A counterweight of about 90 kg hangs behind and beside a robot's crank. The two mounting faces stand at a right angle, and something must join them.

Coordinates from the shoulder axis and the robot's middle plane, in mm: x forward along the crank, y to the left, z up.
- Crank: face at y = −75, pointing right; M16 threads at x = −431 and −490, z = −146 and −98
- Weight: face at x = −615, pointing forward; M16 threads at y = −222 and −170, z = −146 and −98
- Weight's centre of gravity: about x = −830, y = −240
- Load: up to 5 g in an emergency stop, about 4.4 kN, up or down
- Screws must be reachable with a hex key
- Indoor, dusty
- One on each of 150 robots a year

Two flanges at a right angle would open like a hinge, so I tie them with a rib above and a rib below. That makes a box, open toward the front right, where the screws go in. Sand-cast ductile iron gives this shape with one core; a weldment would put its seams in the loaded corner.

The flanges are 24 mm thick, spot-faced to 22 under the heads. The ribs are 14 mm and stand 92 mm apart, which clears the 26 mm spot faces. A large hollow curve along their free edge saves iron where little force flows.

The crank's four screws are the tight spot. The load acts 370 mm behind them, so 4.4 kN makes 1.6 kN m on a group of 38 mm radius, or about 12 kN a screw. Friction holds about 16 kN at 110 kN of preload.

Both seats are milled square to each other, and the holes are drilled in a jig.

The model, in build123d:

```python
"""Weight bracket."""

import math
from functools import cache
from typing import NamedTuple
from build123d import *

X = Vector(1, 0, 0)
Y = Vector(0, 1, 0)


class Hub(NamedTuple):
    """A circle that an outline wraps. The other rows of an outline are corners: (u, v, radius)."""
    u: float
    v: float
    r: float


DRAFT = 1.3
STOCK = 3
LEAD_IN = 1
EDGE_BREAK = 0.5  # depth of a hole's countersink
CLEARANCE = {3: 3.4, 4: 4.5, 5: 5.5, 6: 6.6, 8: 9, 10: 11, 12: 13.5, 16: 17.5, 20: 22}
CRANK_FACE = 75
BRACKET_X, BRACKET_Y, BRACKET_Z, BRACKET_WALL, BRACKET_RIB = (-615, -380), -252, (-182, -62), 22, 14
BRACKET_ROWS, BRACKET_CRANK_SCREWS, BRACKET_WEIGHT_SCREWS = (-146, -98), (-431, -490), (-222, -170)
SLOPE = math.tan(math.radians(DRAFT))


def upright(u, v, level):
    return Vector(u, level, v)


def flat(u, v, level):
    return Vector(u, v, level)


def wrap(row):
    return row.r if isinstance(row, Hub) else 0


def normal(a, b):
    """The outward direction of an outline's straight from row a to row b, in radians."""
    du, dv = b[0] - a[0], b[1] - a[1]
    return math.atan2(dv, du) - math.acos((wrap(a) - wrap(b)) / math.hypot(du, dv))


def outline(rows, level=0.0, inset=0.0, lay=upright):
    """A sketch of straight lines and arcs, anticlockwise through corners and round hubs, drawn in by inset."""
    lines = []
    for a, b in zip(rows, [*rows[1:], rows[0]]):
        outward = normal(a, b)
        lines.append((outward, a[0] * math.cos(outward) + a[1] * math.sin(outward) + wrap(a) - inset))
    arcs = []
    for row, (a, reach_a), (b, reach_b) in zip(rows, [lines[-1], *lines], lines):
        if isinstance(row, Hub):
            turn, r, u, v = (b - a) % math.tau, row.r - inset, row.u, row.v
        else:
            turn = (b - a + math.pi) % math.tau - math.pi
            r = max(row[2] - inset, 2) if turn > 0 else -max(row[2] + inset, 2)
            u = ((reach_a - r) * math.sin(b) - (reach_b - r) * math.sin(a)) / math.sin(turn)
            v = ((reach_b - r) * math.cos(a) - (reach_a - r) * math.cos(b)) / math.sin(turn)
        arcs.append([lay(u + r * math.cos(a + k * turn), v + r * math.sin(a + k * turn), level) for k in (0, 0.5, 1)])
    edges = []
    for arc, after in zip(arcs, [*arcs[1:], arcs[0]]):
        edges += [Edge.make_three_point_arc(*arc), Edge.make_line(arc[2], after[0])]
    return Face(Wire(edges))


def slab(rows, low, high, bevel=0.0, parting=0.0, inset=0.0, lay=upright):
    """The sections of a cast body from low to high: widest at the parting, drafted away from it, its free edges bevelled."""
    widest = min(max(parting, low), high)
    levels = {widest: 0}
    for end, way in ((low, 1), (high, -1)):
        if end != widest:
            levels[end + way * bevel] = 0
            levels[end] = bevel
    return [outline(rows, level, inset + abs(level - widest) * SLOPE + edge, lay) for level, edge in sorted(levels.items())]


def facing(at, way):
    """A place whose z points along way."""
    return Plane(at, X if abs(Vector(way).X) < 0.9 else Y, way).location


def half_section(points):
    """A sketch beside the z axis through (diameter, z) points."""
    return Face(Wire.make_polygon([(d / 2, 0, z) for d, z in points]))


def spun(points, place=Location()):
    return place * Solid.revolve(half_section(points), 360, Axis.Z)


class Seat(NamedTuple):
    """A machined face of a casting, round or (width, height), with its bores as (diameter, depth) or a spigot as (diameter, height); blind: the last bore's floor is cut too.
    rim: the diameter of the boss under it, whose edge is chamfered."""
    at: tuple
    way: Vector
    face: float | tuple
    bores: tuple = ()
    spigot: tuple = ()
    lead: float = LEAD_IN
    blind: bool = False
    rim: float = 0

    @property
    def place(self):
        return facing(self.at, self.way)


def machine(seats):
    """Cuts the seats into the part that is being built."""
    for seat in seats:
        high = 4 * STOCK + sum(seat.spigot[1:])
        if isinstance(seat.face, tuple):
            add(seat.place * Solid.make_box(*seat.face, high, Plane((-seat.face[0] / 2, -seat.face[1] / 2, 0))), mode=Mode.SUBTRACT)
            continue
        if seat.spigot:
            d, level = seat.spigot
            add(spun([(seat.face, high), (seat.face, 0), (d, 0), (d, level - LEAD_IN), (d - 4 * LEAD_IN, level + LEAD_IN), (d - 4 * LEAD_IN, high)], seat.place), mode=Mode.SUBTRACT)
            continue
        points, level = [(0, high), (seat.face, high), (seat.face, 0)], 0
        if seat.rim:
            points += [(seat.rim + 1, 0), (seat.rim + 1, -LEAD_IN - 0.5), (seat.rim - 2 * LEAD_IN, 0)]
        for k, (d, depth) in enumerate(seat.bores):
            points += [(d, level), (d, -depth)] if k else [(d + 2 * seat.lead, level), (d, level - seat.lead), (d, -depth)]
            level = -depth
        add(spun([*points, (0, level)], seat.place), mode=Mode.SUBTRACT)


class Drilling(NamedTuple):
    """A hole that goes in against its place's z. size: of the thread, if it has a length of thread, or of the reamer; sink: the diameter of its countersink."""
    place: Location
    d: float
    depth: float
    size: float = 0
    thread: float = 0
    point: float = 0.3
    sink: float = 0


def drilled(places, d, depth):
    return [Drilling(at, d, depth) for at in places]


def cleared(places, screw, depth):
    return drilled(places, CLEARANCE[screw], depth)


def drill(holes):
    """Drills the holes into the part that is being built; threads are plain at their major diameter."""
    tools = []
    for hole in holes:
        wide = hole.thread or hole.depth - 0.5
        upper = [(hole.size, 1), (hole.size, -wide), (hole.d, -wide)] if hole.size else [(hole.d, 1)]
        if hole.sink:
            upper[:1] = [(hole.sink, 1), (hole.sink, 0), (upper[0][0], -EDGE_BREAK)]
        tools.append(spun([(0, 1), *upper, (hole.d, -hole.depth), (0, -hole.depth - hole.point * hole.d)], hole.place))
    add(tools, mode=Mode.SUBTRACT)


BRACKET_MIDDLE = sum(BRACKET_Z) / 2
BRACKET_CRANK_HOLES = [facing((x, -CRANK_FACE, z), -Y) for x in BRACKET_CRANK_SCREWS for z in BRACKET_ROWS]
BRACKET_WEIGHT_HOLES = [facing((BRACKET_X[0], y, z), X) for y in BRACKET_WEIGHT_SCREWS for z in BRACKET_ROWS]
BRACKET_SEATS = [Seat((sum(BRACKET_X) / 2, -CRANK_FACE, BRACKET_MIDDLE), Y, (270, 140)), Seat((BRACKET_X[0], (BRACKET_Y - CRANK_FACE) / 2, BRACKET_MIDDLE), -X, (210, 140))]
BRACKET_SPOT_FACES = [Drilling(at * Pos(0, 0, BRACKET_WALL + STOCK), 26, STOCK, point=0) for at in BRACKET_CRANK_HOLES + BRACKET_WEIGHT_HOLES]
BRACKET_HOLES = cleared([at * Pos(0, 0, BRACKET_WALL) for at in BRACKET_CRANK_HOLES + BRACKET_WEIGHT_HOLES], 16, BRACKET_WALL + 6)


@cache
def bracket_body():
    (rear, front), back = BRACKET_X, -CRANK_FACE + STOCK + 1
    rows = [(rear - STOCK - 1, BRACKET_Y, 4), (rear + BRACKET_WALL + 6, BRACKET_Y, 8), (rear + 110, -CRANK_FACE - 60, 160), (front, -CRANK_FACE - BRACKET_WALL - 4, 6), (front, back, 4), (rear - STOCK - 1, back, 4)]
    with BuildPart() as body:
        loft(slab(rows, *BRACKET_Z, 2, BRACKET_MIDDLE, lay=flat), ruled=True)
    return body.part


@cache
def bracket_core():
    rear, side = BRACKET_X[0] + BRACKET_WALL + 2, -CRANK_FACE - BRACKET_WALL - 2
    rows = [(rear, BRACKET_Y - 30, 4), (BRACKET_X[1] + 30, BRACKET_Y - 30, 100), (BRACKET_X[1] + 30, side, 4), (rear, side, 45)]
    with BuildPart() as core:
        loft(slab(rows, BRACKET_Z[0] + BRACKET_RIB, BRACKET_Z[1] - BRACKET_RIB, 3, BRACKET_MIDDLE, lay=flat), ruled=True)
    return core.part


with BuildPart() as bracket:
    add(bracket_body())
    add(bracket_core(), mode=Mode.SUBTRACT)
    machine(BRACKET_SEATS)
    drill(BRACKET_SPOT_FACES + BRACKET_HOLES)

result = bracket.part
```
